Two supports, 481 mm apart, carry a cable-chain tray behind a robot's steel beam, which makes 300 a year. With the lower of two M6 threads in the beam's rear face as datum, the other thread is 28 mm above it; the tray's flat underside lies 133 mm below and spans 20 to 110 mm behind the face, with M4 studs pointing down at 43 and 87 mm, and at one of the two places a switch target hangs down to 45 mm above the datum. The worse-loaded support bears 51 N in service at the tray's middle, 65 mm behind the face, and about 250 N if someone leans on the tray's free end with 100 N.

Somebody's hand decides the section, not the chain. At 62 mm from the middle of the metal, 250 N gives 15.5 N m, and the weakest place is the lower screw hole. A strip of 22 x 6 mm has 92 mm³ left there, so the stress is about 168 MPa, below the 235 at which this steel yields. In service it is 34 MPa.

The shape is an L, cut by laser from 6 mm S235 and folded once to an 8 mm inside radius. The upright leg ends 40 mm above the lower screw, 5 mm short of the switch target. The lower leg runs under the tray's full width, to 110 mm, so both studs find metal.

Its holes are plain clearance holes, 6.6 mm for the beam's screws and 4.5 mm for the studs. Black paint finishes it.

CAD program (CadQuery, mm):

```python
"""Tray hanger.

x runs along the beam from the hanger's middle, y points to the rear, z up. The beam's rear face lies on y = 100,
and the lower M6 thread, from which the brief measures heights, on z = 380.
"""

import cadquery as cq

THREAD = {3: (0.5, 3.4, 5.5, 6.5), 4: (0.7, 4.5, 7, 8), 5: (0.8, 5.5, 8.5, 9.5), 6: (1, 6.6, 10, 11), 8: (1.25, 9, 13, 15), 10: (1.5, 11, 16, 18)}
BEAM_W = 200
BEAM_REAR = BEAM_W / 2
TRAY_Y = (120, 210)
TRAY_Z = (247, 274)
HANGER_W = 22
HANGER_T = 6
HANGER_R = 8  # inside radius of the fold
HANGER_TOP = 420
HANGER_SCREWS, TRAY_SCREWS = (380, 408), (143, 187)
CORNER_R = 2

low = TRAY_Z[0] - HANGER_T
inner = BEAM_REAR + HANGER_T

hanger = (
    cq.Workplane("YZ")
    .polyline([
        (BEAM_REAR, HANGER_TOP),
        (BEAM_REAR, low),
        (TRAY_Y[1], low),
        (TRAY_Y[1], TRAY_Z[0]),
        (inner, TRAY_Z[0]),
        (inner, HANGER_TOP),
    ])
    .close()
    .extrude(HANGER_W / 2, both=True)
)

# The fold
hanger = hanger.edges(cq.selectors.NearestToPointSelector((0, inner, TRAY_Z[0]))).fillet(HANGER_R)
hanger = hanger.edges(cq.selectors.NearestToPointSelector((0, BEAM_REAR, low))).fillet(HANGER_R + HANGER_T)

# The free corners
hanger = hanger.faces(">Z").edges("|Y").fillet(CORNER_R)
hanger = hanger.faces(">Y").edges("|Z").fillet(CORNER_R)

# Screw holes to the beam and to the tray
hanger = (
    hanger.copyWorkplane(cq.Workplane("XZ", origin=(0, BEAM_REAR, 0)))
    .pushPoints([(0, z) for z in HANGER_SCREWS])
    .hole(THREAD[6][1])
    .copyWorkplane(cq.Workplane("XY", origin=(0, 0, TRAY_Z[0])))
    .pushPoints([(0, y) for y in TRAY_SCREWS])
    .hole(THREAD[4][1])
)

result = hanger
```
